- One of two links that guide each folding leg of a bed.
- Datum: its pin on the deck's bracket. The leg's pin is parallel to it, 265 mm away.
- At the bracket, a rivet with a 6 mm tail must be fixed in the link and turn in the bracket.
- At the leg, a screw turns in the link. Its 8 mm shoulder, 31.5 mm long, also passes a 25 mm tube and a 1.6 mm washer and needs a little end play.
- The link's face at the leg lies 15 mm further inboard than at the bracket.
- A second link, 20 mm wide, pivots 50 mm from the datum. With the leg folded it comes to rest against this link's end, its centre line passing 20 mm from the datum.
- Load: 330 N of compression when the bed is shoved.
- 80,000 a year, indoors.

The screw leaves 31.5 − 25 − 1.6 = 4.9 mm, so a 4 mm flat fits with 0.9 mm of play. The link is stamped from S235 strip, with the 15 mm offset formed in the press as a 45° joggle centred 150 mm from the datum. It is tumbled and powder coated.

The width comes from the folded position. The other link's edge lies 10 mm from its own centre line, so this link's end must be a 10 mm radius about the datum to meet it. That makes a 20 mm strip with round ends.

The holes differ. The one at the bracket is 6.4 mm, for the rivet's tail to swell into and lock. The one at the leg is 8.5 mm, so the shoulder turns freely.

If one end took the whole moment of the offset, 330 x 15 / 53 ≈ 93 MPa. The flat is much weaker against sideways pushes on the leg, which is the price of a plain strip.

CAD program (CadQuery, mm):

```python
"""Long link."""

from math import radians, tan
import cadquery as cq

PIVOT_HOLE = 8.5
LINK_W = 20
LONG = 265
LINK_T = 4
JOGGLE = 15
JOGGLE_ANGLE = 45
LONG_JOGGLE_AT = 150
TAIL_HOLE = 6.4

length = LONG
joggle_at = LONG_JOGGLE_AT

run = JOGGLE / 2 / tan(radians(JOGGLE_ANGLE))
miter = LINK_T / 2 * tan(radians(JOGGLE_ANGLE / 2))

# corners of the joggle, on the upper and lower faces of the sheet
upper_1 = (joggle_at - run + miter, 0)
upper_2 = (joggle_at + run + miter, -JOGGLE)
lower_1 = (joggle_at - run - miter, -LINK_T)
lower_2 = (joggle_at + run - miter, -JOGGLE - LINK_T)


def bend(corner):
    """Selects the edge across the sheet at a corner of its section."""
    return cq.selectors.NearestToPointSelector((corner[0], 0, corner[1]))


# sheet bent at an inside radius of one thickness
sheet = (
    cq.Workplane("XZ")
    .polyline([
        (-LINK_W, 0),
        upper_1,
        upper_2,
        (length + LINK_W, -JOGGLE),
        (length + LINK_W, -JOGGLE - LINK_T),
        lower_2,
        lower_1,
        (-LINK_W, -LINK_T),
    ])
    .close()
    .extrude(LINK_W, both=True)
    .edges(bend(upper_1) + bend(lower_2))
    .fillet(2 * LINK_T)
    .edges(bend(lower_1) + bend(upper_2))
    .fillet(LINK_T)
)

result = (
    cq.Workplane("XY")
    .moveTo(length / 2, 0)
    .slot2D(length + LINK_W, LINK_W)
    .moveTo(0, 0)
    .circle(TAIL_HOLE / 2)
    .moveTo(length, 0)
    .circle(PIVOT_HOLE / 2)
    .extrude(-JOGGLE - LINK_T)
    .intersect(sheet)
)
```
